This is the main longitudinal member of a robot's floor track; two run side by side, 120 a year. Datum: the track's middle, both lengthwise and across, and the member's underside.

- It is welded onto eight supports at 810 pitch, symmetrical about the middle.
- Each end is closed by a welded 15 mm plate; the length over both plates is 6,000.
- Its outer face is 347 from the track's centre line. A 34 wide guide rail, on a 30 thick bar, runs above it at 245.
- Sheet guards are screwed to the outer face with M6, 124 above the underside: six screws at 580 pitch, centred 1,500 either side of the middle.
- Load: 11 kN anywhere, also midway between supports; sag at most 0.1 mm there.
- Room: 170 high, 170 wide.

Stiffness between supports decides the section, and a closed one also resists the twist from a rail that isn't over its middle. A 150 × 150 × 8 hollow section has a second moment of about 14.4 × 10⁶ mm⁴. With 11 kN in the middle of an 810 span it sags F L³ / 48 E I = 0.04 mm, even without help from the neighbouring spans.

At 150 wide the tube reaches inward to 197 from the centre line. Its flat top begins at 213, so the rail, from 228 to 262, stands wholly over flat metal.

The tube is sawn to 5,970, which leaves room for the two end plates. The 8 mm wall takes the M6 threads directly, 1.3 diameters deep, so the twelve guard screws need no inserts or nuts inside a closed tube.

The part in CadQuery (millimetres):

```python
"""Side beam.

The origin is the middle of the tube's length and section: 272 from the track's centre line and 75 above the underside.
x runs along the track, z up, and the outer face looks to -y. BED_Z (the underside) and GUARD_SCREW_Z are heights above the floor.
"""

import cadquery as cq

BED = 6000
BED_Z = 90
BEAM = 150
BEAM_WALL = 8
BEAM_CAP = 15
GUARD_SCREW_Z = 214
GUARD_SCREWS = 580


def rounded_bar(length, w, h, r):
    return cq.Workplane("XY").box(length, w, h).edges("|X").fillet(r)


def tube(length, w, h, wall):
    """Cold-formed hollow section."""
    return rounded_bar(length, w, h, 2 * wall).cut(rounded_bar(length, w - 2 * wall, h - 2 * wall, wall))


BEAM_LENGTH = BED - 2 * BEAM_CAP
GUARD_HOLES_X = [(k - 2.5) * GUARD_SCREWS for k in range(6)]
BEAM_HOLES = [(x + side * BED / 4, GUARD_SCREW_Z - BED_Z - BEAM / 2) for side in (-1, 1) for x in GUARD_HOLES_X]


def make_side_beam():
    return (
        tube(BEAM_LENGTH, BEAM, BEAM, BEAM_WALL)
        .copyWorkplane(cq.Workplane("XZ", origin=(0, -BEAM / 2, 0)))
        .pushPoints(BEAM_HOLES)
        .circle(6 / 2)
        .cutBlind(-BEAM_WALL)
    )


result = make_side_beam()
```
